The rear end of a servo motor, with brake and encoder, has to be closed against oil mist to IP65, in a red that can't chip. Seen from the rear bracket's face, the brake's housing is 51 mm in diameter at its foot, tapers by 1.5 degrees a side and is 12 mm high, the encoder's sockets reach 38.3 mm, and the motor may end at 41 mm. The bracket is a cross, 60 mm over flats with arms 40 mm wide. It has M3 threads at (15.5, −26.5) from the axis and every 90 degrees on, for screws with 5.6 mm heads. A gasket clamped to 1.2 mm lies between, set by steel sleeves 4.6 mm in diameter and 4 mm long. On the +x side a lead cover, 19 by 20 mm, is to be welded on; its tongue, 10.9 by 16.1 mm outside, sits from 22.2 to 38.3 mm. The air inside reaches 90 °C, and 10,000 are made a year.

Colour right through and a closed shape call for moulding, here in flame-retardant PA6 with 30% glass for stiffness when hot. Walls are 2 mm, thinning to about 1.4 mm at the corners of the screw channels, with 1 degree of draft.

The cap is 39.8 mm long and ends 41 mm behind the bracket's face, with 0.7 mm between its end wall and the sockets. At the rim a 51.8 mm bore trims the channels' corners, which leaves the brake's housing at least 0.4 mm all round.

Its flange follows the bracket's cross and is 2.8 mm thick. The 4 mm sleeves therefore stick out by the gasket's 1.2 mm and take the screws' force, so the plastic can't creep and loosen the seal. Four channels in the round body let the screw heads in from behind; their walls stay outside the cavity, so no screw hole leads into it.

On the lead side the body is flat, a plain seat for the weld. The window there needs a slide in the mould.

The model, in CadQuery:

```python
"""Cap. z runs from its rim, 1.2 mm behind the bracket's face, toward its closed end."""

from math import cos, radians, sin, tan
import cadquery as cq

DRAFT = 1
CORE_DRAFT = 3
LEAD_IN = 0.3
FRAME = 60
LOBE = 40
RECESS_R = 4
EDGE_R = 1.5
TIE_AT = (15.5, -26.5)  # the first of four tie screws, in a pinwheel
FRONT_T = 9
RING_T = 6
SHEET_T = 0.5
SHEETS = 60
REAR_T = 14
GASKET_GAP = 1.2
GASKET_PROUD = 0.6
LIMITER_PRESS = 0.05
CAP_LIMITER = (3.4, 4.6, 4)  # bore, outside, length
LENGTH = 100
CAP_WALL = 2
CAP_BORE = 51.8  # clears the brake's housing
CHANNEL_X, CHANNEL_Y = 12.5, 23.5  # the wall and the floor of a screw channel
CAP_R, CAP_END_R = 2, 1
CAP_INSIDE_R = 1
SIGNAL_WINDOW_FROM, SIGNAL_WINDOW = 32, 6  # from the cap's rim, and from the lead cover's closed end
TUNNEL_R = 4.3
SIGNAL_END_WALL = 2
TONGUE_T = 1.1
TONGUE_FROM = -11
STACK = SHEETS * SHEET_T
STACK_AT = FRONT_T + RING_T
REAR_AT = STACK_AT + STACK
BACK_AT = REAR_AT + REAR_T
CAP_AT = BACK_AT + GASKET_GAP
CAP_L = LENGTH - CAP_AT
HALF = FRAME / 2
CAP_FLANGE_T = CAP_LIMITER[2] - GASKET_GAP


def polar(radius, angle):
    return radius * cos(radians(angle)), radius * sin(radians(angle))


def turned(point, angle):
    x, y = point
    c, s = polar(1, angle)
    return x * c - y * s, x * s + y * c


QUARTERS = range(0, 360, 90)
TIES = [turned(TIE_AT, angle) for angle in QUARTERS]
SIGNAL_SEAT = cq.Plane(
    origin=(HALF - SIGNAL_WINDOW_FROM * tan(radians(DRAFT)), 0, SIGNAL_WINDOW_FROM),
    xDir=(0, 1, 0),
    normal=(cos(radians(DRAFT)), 0, sin(radians(DRAFT))),
)


def rounded_outline(corners):
    """A face inside corners (x, y) or (x, y, radius)."""
    points = [cq.Vector(corner[0], corner[1], 0) for corner in corners]
    outline = cq.Sketch().face(cq.Wire.makePolygon(points, close=True))
    for x, y, *radius in corners:
        if radius:
            outline = outline.reset().vertices(cq.selectors.NearestToPointSelector((x, y, 0))).fillet(radius[0])
    return outline.reset()


def body_corners(proud=0):
    flat, lobe = HALF + proud, LOBE / 2 + proud
    quarter = [(flat, lobe, EDGE_R + proud), (lobe, lobe, RECESS_R - proud), (lobe, flat, EDGE_R + proud)]
    return [(*turned((x, y), angle), radius) for angle in QUARTERS for x, y, radius in quarter]


def cap_section(inset=0, z=0):
    """The cap's round at height z, flattened up to each screw channel and, when inset, on the lead side."""
    inward = z * tan(radians(DRAFT))
    radius, wall, floor = (size - inset - inward for size in (HALF, CHANNEL_X, CHANNEL_Y))
    corner, hollow, shelf = CAP_R - inset / 8 - inward, CAP_R + inset + inward, LEAD_IN + inward
    floor_end = ((radius - corner) ** 2 - (floor - corner) ** 2) ** 0.5
    out = radius / (radius - corner)

    section = cq.Workplane("XY", origin=(0, 0, z)).moveTo(0, -radius)
    for angle in QUARTERS:
        section = (
            section.lineTo(*turned((wall - corner, -radius), angle))
            .tangentArcPoint(turned((wall, corner - radius), angle), relative=False)
            .lineTo(*turned((wall, -floor - hollow), angle))
            .tangentArcPoint(turned((wall + hollow, -floor), angle), relative=False)
            .lineTo(*turned((floor_end, -floor), angle))
            .tangentArcPoint(turned((floor_end * out, (corner - floor) * out), angle), relative=False)
        )
        if angle:
            section = section.tangentArcPoint(turned((radius, 0), angle), relative=False)
        elif inset:
            shelf_x = ((radius + shelf) ** 2 - (wall + shelf) ** 2) ** 0.5
            back = radius / (radius + shelf)
            section = (
                section.tangentArcPoint((shelf_x * back, -(wall + shelf) * back), relative=False)
                .tangentArcPoint((shelf_x, -wall), relative=False)
                .lineTo(radius - corner, -wall)
                .tangentArcPoint((radius, corner - wall), relative=False)
            )
        else:
            # the lead side's flat covers this stretch
            section = section.tangentArcPoint(polar(radius, -10), relative=False).lineTo(radius, 0)
    return section.close().val()


def cap_form(inset=0, end_radius=CAP_END_R):
    height = CAP_L - inset
    form = cq.Workplane(obj=cq.Solid.makeLoft([cap_section(inset), cap_section(inset, height)], True))
    if not inset:
        lead_side = [(0, -CHANNEL_X), (HALF, -CHANNEL_X, CAP_R), (HALF, CHANNEL_X / 2), (0, CHANNEL_X / 2)]
        form = form.union(cq.Workplane("XY").placeSketch(rounded_outline(lead_side)).extrude(height, taper=DRAFT))
    return form.faces(">Z").edges().fillet(end_radius)


def window_corners():
    """The cap's window, which the signal cover's tongue fills on three sides."""
    side, end = TUNNEL_R + TONGUE_T + 0.06, SIGNAL_WINDOW - SIGNAL_END_WALL + TONGUE_T
    return [(-side, TONGUE_FROM), (side, TONGUE_FROM), (side, end), (-side, end)]


def cap_window():
    return (
        cq.Workplane(SIGNAL_SEAT)
        .placeSketch(rounded_outline(window_corners()))
        .extrude(-CAP_WALL - LEAD_IN, taper=CORE_DRAFT)
    )


flange = (
    cq.Workplane("XY")
    .placeSketch(rounded_outline(body_corners(GASKET_PROUD / 3)))
    .extrude(CAP_FLANGE_T, taper=DRAFT)
)
depth = CAP_L - CAP_WALL - 2 * CAP_INSIDE_R
bore = (
    cq.Workplane("XZ")
    .placeSketch(
        rounded_outline(
            [
                (0, 0),
                (CAP_BORE / 2, 0),
                (CAP_BORE / 2 - depth * tan(radians(DRAFT)), depth, 3 * CAP_INSIDE_R),
                (0, depth),
            ]
        )
    )
    .revolve(360, (0, 0, 0), (0, 1, 0))
)
limiters = (
    cq.Workplane("XY")
    .pushPoints(TIES)
    .circle((CAP_LIMITER[1] - LIMITER_PRESS) / 2)
    .extrude(CAP_FLANGE_T)
)

result = (
    cap_form()
    .union(flange)
    .cut(cap_form(CAP_WALL, CAP_INSIDE_R))
    .cut(bore)
    .cut(cap_window())
    .cut(limiters)
)
```
